Under the pelvis frame of an exoskeleton hangs a small housing for the power button, which the wearer reaches with the right hand. The frame's underside is flat and 44 mm wide, and a 3 mm lid on the frame's left side ends flush with it. From the frame's centre plane and the front cross rod's axis, the underside has two M4 threads 24 mm back, one 10 mm to the right and one 12 mm to the left, and a 2 mm lead comes down 12 mm back and 20.5 mm to the left. The button needs a 16 mm hole, reaches 22 mm behind its panel and is held by a nut 19 mm across flats. A flat lid, put on last with three M3 screws, closes the housing from below. It gets bumped and splashed. One goes on each machine, 100 a year.

At 100 a year, a box with bosses and holes on two sides is cheapest sintered from PA12 and painted. Folded sheet would need separate nuts and leave open corners.

It is 80 mm wide, 50 mm long and 37.5 mm deep, with 2.5 mm walls and an open bottom. The button sits in the right-hand end wall, 20 mm below the frame, in a 16.3 mm hole. Its 22 mm body and the lead's bend then lie along the box's 80 mm width, and there is room all round for the nut.

Two 4.5 mm holes in the roof take the M4 screws from inside, so the box must be fixed before its lid closes. A 9 mm hole beside them passes the lead straight from the frame, and nothing hangs outside. Centred on the lead, its rim would reach 25 mm to the left, flush with the outer face of the frame's lid, and splashes that lie on the roof could run in. So the hole sits 2 mm nearer the middle, at 18.5 mm left: the frame's lid covers its rim by 2 mm, and the lead clears the rim by 1.5 mm. Some water can still creep through that joint, and the box itself has no drain. The designer of the box's lid is therefore asked for a 4 mm drain hole, 6 mm behind the lid's front edge and 15 mm left of the middle, clear of the front boss. Three 8 mm bosses at the open edge hold heat-set M3 inserts, because threads cut in nylon would wear with repeated opening.

The part in CadQuery (millimetres):

```python
"""Switch box. Its origin lies on the front cross rod's axis, in the frame's centre plane: X forward, Y up, Z to the wearer's right. The frame's underside is at Y = -106."""

import cadquery as cq

CLEAR = {3: 3.4, 4: 4.5, 5: 5.5, 6: 6.6}
MAIN_AT = (-5, -60)
MAIN_SOCKETS = {"right bus": ("Leg plug", -10, 22, -90), "left bus": ("Leg plug", -10, -22, -90), "right pack": ("Pack plug", -10, 7.5, -90), "left pack": ("Pack plug", -10, -7.5, -90),
                "power": ("Signal plug 4", -7, 33, 0), "control": ("Signal plug 7", 11.5, -32, 180), "right can": ("Signal plug 3", 2.5, 33, 0), "left can": ("Signal plug 3", -7, -33, 180)}
FRAME_BOTTOM = -106
SWITCH_X, SWITCH_H, SWITCH_HALF, SWITCH_WALL, BUTTON_AT, BUTTON_D = (-52, -2), 40, 40, 2.5, (-20, -126), 16
SWITCH_SCREWS, SWITCH_LEAD_X, SWITCH_LEAD_Z = [(-24, z) for z in (-12, 10)], MAIN_AT[0] + MAIN_SOCKETS["power"][1], -20.5
SWITCH_HOLE_SHIFT = 2  # from the lead toward the middle, so that the frame's lid covers the hole's rim
SWITCH_LID_SCREWS = [(SWITCH_X[0] + 5, z) for z in (-35, 35)] + [(SWITCH_X[1] - 5, 0)]


def block(x0, x1, half, start, end, radius):
    """An upright block with rounded corners."""
    return (
        cq.Workplane("ZX", origin=((x0 + x1) / 2, start, 0))
        .rect(2 * half, x1 - x0)
        .extrude(end - start)
        .edges("|Y")
        .fillet(radius)
    )


def rounds(points, diameter, start, end):
    """Upright cylinders at (z, x) points."""
    return cq.Workplane("ZX", origin=(0, start, 0)).pushPoints(points).circle(diameter / 2).extrude(end - start)


(x0, x1), low = SWITCH_X, FRAME_BOTTOM - SWITCH_H + SWITCH_WALL
bosses = [(z, x) for x, z in SWITCH_LID_SCREWS]
button = cq.Workplane("XY").center(*BUTTON_AT).circle((BUTTON_D + 0.3) / 2).extrude(SWITCH_HALF)

result = (
    block(x0, x1, SWITCH_HALF, low, FRAME_BOTTOM, 3)
    .cut(block(x0 + SWITCH_WALL, x1 - SWITCH_WALL, SWITCH_HALF - SWITCH_WALL, low, FRAME_BOTTOM - SWITCH_WALL, 1))
    .union(rounds(bosses, 8, low, low + 8))
    .cut(rounds(bosses, 4, low, low + 6))
    .cut(button)
    .cut(rounds([(z, x) for x, z in SWITCH_SCREWS], CLEAR[4], FRAME_BOTTOM - SWITCH_WALL, FRAME_BOTTOM))
    .cut(rounds([(SWITCH_LEAD_Z + SWITCH_HOLE_SHIFT, SWITCH_LEAD_X)], 9, FRAME_BOTTOM - SWITCH_WALL, FRAME_BOTTOM))
)
```
